Under a cleaning robot, a brush deck of about 6 kg goes up and down. The part wanted here hangs the deck on its lift, and also carries a side brush ahead of it.

Datum: lift axis (x rearward, y right) and the level of the guide rods' lower ends (z up), in mm.

- Lift: M8 stud at x 0, y 0, nut from below. It pulls up to 300 N if it runs against the buffers, which stand round the rods.
- Guide rods, 12 mm, tapped M6: x 0, y ±92, standing at z 0.
- Side plates outside it: inner faces y ±205, M5 screws at x ±11, z 14, from outside.
- Brush hood below: M4 screws from below at x ±27, y ±135.
- A 31 mm hose rises at x −41, y −44.
- Side-brush gearmotor, 0.34 kg with brush, 0.7 N m: axis x −185, y 203, 13 mm spigot, M3 screws 15.5 mm fore and aft of the axis.
- Splashes of dirty water.
- 1,500 a year.

Weight and lift meet in one plane here, so a flat plate with two upturned ends does the job. It is laser-cut from 3 mm S235, bent on the brake and powder coated against splashes.

The main strip is 70 mm wide. When the lift pulls 300 N against the buffers, 30 N hangs at each side plate and 120 N presses at each rod, so the middle sees 30 × 205 + 120 × 92 = 17,190 N mm. Across the 8.5 mm lift hole the section modulus is 61.5 × 3² / 6 = 92 mm³, so the stress is 187 MPa, below the steel's 235 MPa.

The end tabs are 40 mm wide and hold pressed-in M5 nuts, so the side plates can be screwed on from outside. M4 nuts for the hood are pressed in too.

An arm grows out of the right half, narrows to 40 mm and widens again to 48 mm at the gearmotor, which saves a separate bracket. The hose passes in a notch of 17.5 mm radius at the front edge, 2 mm clear all round.

The model, in CadQuery:

```python
"""Deck bridge. Hangs on the lift, and reaches forward to the side brush.
Drawn in the robot's own frame, with z up from the floor: the brief's datum lies at x -65, y 0, z 121."""

import cadquery as cq

CLINCH = {3: 4.2, 4: 5.4, 5: 6.4, 6: 8.7}  # holes for self-clinching nuts
DECK_X = -65
DECK_Y = 205
DECK_Z = 118
DECK_T = 3
ROLLER_DX = 41
CHEEK_HOLES = [(DECK_X - 11, DECK_Z + 17), (DECK_X + 11, DECK_Z + 17)]
HOOD_BOSSES = [(DECK_X + dx, y) for dx in (-27, 27) for y in (-135, 135)]
HOSE_OD = 31
DUCT = (DECK_X - ROLLER_DX, -44)
BRUSH_X = -250
BRUSH_Y = 203
BRUSH_PCD = 31
ROD_Y = 92

RODS = [(DECK_X, s * ROD_Y) for s in (-1, 1)]
BRUSH_HOLES = [(BRUSH_X - BRUSH_PCD / 2, BRUSH_Y), (BRUSH_X + BRUSH_PCD / 2, BRUSH_Y)]
DECK_TOP = DECK_Z + DECK_T

x0, x1, y = DECK_X - 35, DECK_X + 35, DECK_Y - 7

# level plate: corners (x, y, radius)
corners = [
    (x0, -y, 4),
    (x1, -y, 4),
    (x1, y, 4),
    (BRUSH_X + 65, y, 30),
    (BRUSH_X + 20, BRUSH_Y + 24, 20),
    (BRUSH_X - 24, BRUSH_Y + 24, 22),
    (BRUSH_X - 24, BRUSH_Y - 24, 22),
    (BRUSH_X + 10, BRUSH_Y - 24, 20),
    (x0, 120, 20),
]
plate = (
    cq.Workplane("XY", origin=(0, 0, DECK_Z))
    .polyline([(u, v) for u, v, r in corners])
    .close()
    .extrude(DECK_T)
)
for u, v, r in corners:
    plate = plate.edges(cq.selectors.NearestToPointSelector((u, v, DECK_Z + DECK_T / 2))).fillet(r)

# tabs bent up at both ends; the inside radius is one thickness
tab_end = CHEEK_HOLES[0][1] + 9
bend = 2 * DECK_T
tab = (
    cq.Workplane("YZ", origin=(DECK_X - 20, 0, 0))
    .moveTo(DECK_Y - 12, DECK_Z)
    .lineTo(DECK_Y - bend, DECK_Z)
    .tangentArcPoint((DECK_Y, DECK_Z + bend), relative=False)
    .lineTo(DECK_Y, tab_end)
    .lineTo(DECK_Y - DECK_T, tab_end)
    .lineTo(DECK_Y - DECK_T, DECK_Z + bend)
    .tangentArcPoint((DECK_Y - bend, DECK_TOP), relative=False)
    .lineTo(DECK_Y - 12, DECK_TOP)
    .close()
    .extrude(40)
)
bridge = plate.union(tab).union(tab.mirror("XZ"))

bridge = bridge.cut(
    cq.Workplane("XZ").pushPoints(CHEEK_HOLES).circle(CLINCH[5] / 2).extrude(DECK_Y, both=True)
)
for places, d in (
    (RODS, 6.6),
    ([(DECK_X, 0)], 8.5),
    (HOOD_BOSSES, CLINCH[4]),
    ([DUCT], HOSE_OD + 4),
    ([(BRUSH_X, BRUSH_Y)], 14),
    (BRUSH_HOLES, 3.4),
):
    bridge = bridge.cut(
        cq.Workplane("XY", origin=(0, 0, DECK_Z)).pushPoints(places).circle(d / 2).extrude(DECK_T)
    )

result = bridge
```
